The lid of a rover's equipment box is hinged at the front. At the rear this part links it to the box wall, and people lift the lid by it.

- Lid wall and box wall are flush. Two 4 mm rivets, 22 mm apart, sit 13 mm above the lid's lower edge.
- A bought latch screw presses into a 10 mm hole, 26 mm below that edge, opposite its keeper in the box. Its knob is 20 mm across and stands 14 to 21 mm off the part's face.
- Lifting takes about 15 N; allow 50 N for a hard tug.
- Gloved fingers; no sharp corners.
- A stop button lies lower on the same wall, so stay within 60 mm below the lid's edge.
- Make one a year.

A flat strap does the linking, and bending its lower end outward makes the grip, so no separate handle is needed. It is 40 mm wide and 73 high, in 2 mm 5052, which takes the right-angle bend on a 2 mm radius.

The grip stands 20 mm off the face. A 50 N tug at its tip gives 50 × 20 = 1 N m. Beside the latch's hole 30 mm of width is left, with a section modulus of 20 mm³, so it sees about 50 MPa there; 5052-H32 yields near 190. It sits 24 mm below the latch screw, which leaves 13 mm between knob and grip, and it ends about 51 mm below the lid's edge, clear of the stop button.

The outer corners are rounded to 5 mm. The two rivet holes are 4.1 mm. The latch's 10 mm hole is reamed after cutting, because the retainer presses into it and a laser edge is too rough for that.

CAD program (CadQuery, mm):

```python
"""Hasp. y runs up from the underside of the box, so the lid's lower edge is at LID_Z; z = 0 lies on the wall, and z points outward."""

import cadquery as cq

BOX_H = 190
BOX_RIM_T = 2
GASKET_T = 6
LID_Z = BOX_H + BOX_RIM_T + GASKET_T * 2 / 3
HINGE_W = 40
HINGE_RIVET_X = 11
HINGE_RIVET_Z = 13
HASP_T = 2
HASP_TAB = 20
HASP_SCREW_Z = 170
RETAINER_HOLE = 10
RIVET_HOLE = 4.1


def holes(places, d, depth):
    """Cutter for holes through the sheet on the wall."""
    return cq.Workplane("XY").pushPoints(places).circle(d / 2).extrude(depth)


hinge_rivets = [(side * HINGE_RIVET_X, LID_Z + HINGE_RIVET_Z) for side in (-1, 1)]

top, bottom = LID_Z + HINGE_RIVET_Z + 9, HASP_SCREW_Z - 24
outside, inside = bottom - HASP_T / 2, bottom + HASP_T / 2
part = (
    cq.Workplane("YZ")
    .polyline([
        (top, 0),
        (outside, 0),
        (outside, HASP_T + HASP_TAB),
        (inside, HASP_T + HASP_TAB),
        (inside, HASP_T),
        (top, HASP_T),
    ])
    .close()
    .extrude(HINGE_W / 2, both=True)
    .edges(cq.selectors.NearestToPointSelector((0, inside, HASP_T)))
    .fillet(HASP_T)
    .edges(cq.selectors.NearestToPointSelector((0, outside, 0)))
    .fillet(2 * HASP_T)
    .edges("(|Z and >Y) or (|Y and >Z)")
    .fillet(5)
    .cut(holes(hinge_rivets, RIVET_HOLE, HASP_T))
    .cut(holes([(0, HASP_SCREW_Z)], RETAINER_HOLE, HASP_T))
)

result = part
```
